For a two-phase hybrid stepper motor we need the stator sheet. The stack is 53 mm long, and we build 1,000 motors a year.

All positions are from the motor's axis. The rotor is 29.8 mm across with 50 teeth, each 0.72 mm wide, and wants an air gap of 0.1 mm. Eight coils sit on eight poles, the first at 0 degrees. Each has 40 wires of 0.5 mm a side, over 0.25 mm slot paper, and is wound through the slots' mouths. End insulators locate with 1.6 mm pegs at 22.4 mm radius, midway between poles.

Both end bells centre in the bore with 29.98 mm spigots. Four M3 screws clamp the stack at 25.3 mm radius, at 45 degrees and its quarter turns. The front bell is 56.4 mm across flats, and the stack is the motor's visible outside. The field alternates at up to 1,250 Hz.

At 1,250 Hz solid iron would overheat, so I use 0.5 mm electrical steel: 106 sheets a motor and 106,000 a year, which suits a progressive die. A gap of 0.1 mm is finer than loose sheets will stack, so the pack is bonded and its bore then honed to 30 mm. Sheets punched at that 30 mm would leave nothing to hone: taking 0.1 mm a side off them would double the air gap and give the bells' spigots 0.22 mm of play. So the die punches the bore at 29.8 mm, which is 0.1 mm of stock a side: `HONING_STOCK` in the model.

Each pole has six teeth at the rotor's pitch of 7.2 degrees. Gaps of 1.15 mm leave teeth about as wide as the rotor's. Behind the gaps the shoes keep 1.7 mm of iron.

The poles are 6 mm wide. Their flux splits in two behind them, so the yoke needs 3 mm. The clamp holes stand just there, on the poles' own lines, and 1.7 mm inside them plus 1.3 mm outside is exactly that. The slots leave about 4 × 3.8 mm for each coil side, roughly half filled with copper, and open through 1.6 mm mouths. The outline is an octagon, 56.4 mm across flats.

The model, in CadQuery:

```python
"""Stator lamination."""

import math
import cadquery as cq

MOTOR_AF, MOTOR_CORNER_R = 56.4, 3
SHEET_T = 0.5
STATOR_BORE = 30                                    # honed
HONING_STOCK = 0.1                                  # a side: the die punches the bore at 29.8
POLES = 8
POLE_TEETH = 6
ROTOR_TEETH = 50
POLE_W, SHOE_AF, YOKE_AF, YOKE_R = 6, 35, 44, 3.5
SLOT_MOUTH, STATOR_GAP = 1.6, (1.15, 0.8)           # gap between teeth: wide, deep
MOTOR_TIE_R = 25.3
MOTOR_TIE_HOLE = 3.2


def polar(r, degrees):
    return r * math.cos(math.radians(degrees)), r * math.sin(math.radians(degrees))


def quarters(x, y):
    """A point and its three turns about the axis."""
    return [(x, y), (-y, x), (-x, -y), (y, -x)]


def octagon_points(across):
    a, f = across / 2, across / 2 * math.tan(math.radians(22.5))
    return [p for pair in zip(quarters(a, -f), quarters(a, f)) for p in pair]


def octagon(across, radius=0):
    plate = cq.Workplane("XY").polyline(octagon_points(across)).close().extrude(SHEET_T)
    return plate.edges("|Z").fillet(radius) if radius else plate


MOTOR_TIES = quarters(*polar(MOTOR_TIE_R, 45))


def stator_slots():
    """The eight winding slots."""
    slots = octagon(YOKE_AF, YOKE_R).cut(octagon(SHOE_AF))
    pole = cq.Workplane("XY").rect(MOTOR_AF, POLE_W).extrude(SHEET_T)
    for i in range(POLES // 2):
        slots = slots.cut(pole.rotate((0, 0, 0), (0, 0, 1), i * 360 / POLES))
    return slots


def stator_bore(stock=0):
    """The bore with the gaps between the teeth of each pole, and the mouths of the slots. It is honed once the stack is bonded."""
    bore = (
        cq.Workplane("XY")
        .circle(STATOR_BORE / 2 - stock)
        .extrude(SHEET_T)
        .polarArray(SHOE_AF / 2, 180 / POLES, 360, POLES)
        .rect(SHOE_AF - STATOR_BORE + 2, SLOT_MOUTH)
        .extrude(SHEET_T)
    )
    pitch = 360 / ROTOR_TEETH
    for i in range(POLES):
        start = i * 360 / POLES - pitch * (POLE_TEETH - 2) / 2
        gaps = (
            cq.Workplane("XY")
            .polarArray(STATOR_BORE / 2, start, pitch, POLE_TEETH - 1, fill=False)
            .rect(2 * STATOR_GAP[1], STATOR_GAP[0])
            .extrude(SHEET_T)
        )
        bore = bore.union(gaps)
    return bore


ties = cq.Workplane("XY").pushPoints(MOTOR_TIES).circle(MOTOR_TIE_HOLE / 2).extrude(SHEET_T)

result = (
    octagon(MOTOR_AF, MOTOR_CORNER_R)
    .cut(stator_slots())
    .cut(stator_bore(HONING_STOCK))
    .cut(ties)
)
```
